A flexible cover keeps dirt off the hand-override pin of a hydraulic valve, and the fitter presses the pin through it. Heights are measured from the solenoid's end face.

- Pin: 5 mm in diameter, tip at 18.8 mm, pressed in by 6.5 mm
- Also inside: a tube end 15.9 mm wide up to 3.5 mm, and a clip 9 mm wide at about 17 mm
- A ring-shaped cap holds the cover down. Its opening is 24.2 mm at the top, 7.5 mm up; underneath is a recess 26.4 mm wide and 1.25 mm deep
- Effort: the whole push must stay under 50 N, of which springs and oil already take 35 N
- Must spring back by itself and leave the pin free at rest
- Indoors, with traces of mineral oil, at up to about 80 °C
- Quantity: 3,000 a year

Only 15 N of the finger's effort is left for this cover and the friction of the pin's seal, so the wall is thin, about 1 mm throughout. Whether that is soft enough has to be tested.

Nitrile rubber withstands the mineral oil that may creep past the pin. Compression moulding suits 3,000 a year, and the soft part can be peeled off its core.

The lower part is a cylinder, 24 mm outside, that fits the cap's opening. From 9.5 mm, 2 mm above the cap, it narrows to 18 mm at the top. This free cone is where it folds when pressed, and its flat end gives the finger a face much wider than the pin.

It stands 20.25 mm high with a 1 mm end wall, which leaves 0.45 mm over the resting pin. Moulded rubber of this height commonly varies by ±0.25 mm or more, so a cover drawn with only 0.2 mm there could touch the pin. The inside height must therefore be ordered as 19 to 19.5 mm; the model has the middle of this range, 19.25 mm.

At the foot is a rim 26 mm wide and 1.5 mm thick. The cap's recess squeezes it by 0.25 mm, which both holds and seals it. The end face also has a shallow 4 mm dimple.

A full push displaces about 1.9 of the 5.3 cm³ of air inside. If that air can't escape, its pressure rises by about 0.6 bar and pushes back with some 12 N on the 16.6 mm inner face, which leaves only 3 N for the rubber and the pin's seal. The cover therefore has a 1 mm vent through its side at a height of 8.5 mm, just above the cap and below the fold. The hole is punched after moulding, and the cover should be fitted with it facing down to keep dirt out.

CAD program (CadQuery, mm):

```python
"""Boot."""

import cadquery as cq

CAP_T = 7.5
BOOT_D, BOOT_TIP_D, BOOT_L, BOOT_WALL, BOOT_RIM = 24, 18, 20.25, 1, (26, 1.5)  # inside height 19 to 19.5, clear of the pin
VENT_D, VENT_Z = 1, CAP_T + 1


r, tip, (rim_d, rim_t) = BOOT_D / 2, BOOT_TIP_D / 2, BOOT_RIM
result = (
    cq.Workplane("XZ")
    .polyline([(r - BOOT_WALL, 0), (rim_d / 2, 0), (rim_d / 2, rim_t), (r, rim_t), (r, CAP_T + 2), (tip, BOOT_L), (0, BOOT_L),
               (0, BOOT_L - BOOT_WALL), (tip - 0.7, BOOT_L - BOOT_WALL), (r - BOOT_WALL, CAP_T + 2)])
    .close()
    .revolve(360, (0, 0, 0), (0, 1, 0))
    .edges(">Z")
    .fillet(0.6)
    .faces(">Z")
    .workplane(origin=(5.5, 0, BOOT_L))  # dimple in the face
    .hole(4, 0.3)
    .cut(cq.Workplane("XZ", origin=(0, 0, VENT_Z)).circle(VENT_D / 2).extrude(BOOT_D))  # vent through one side, fitted facing down
)
```
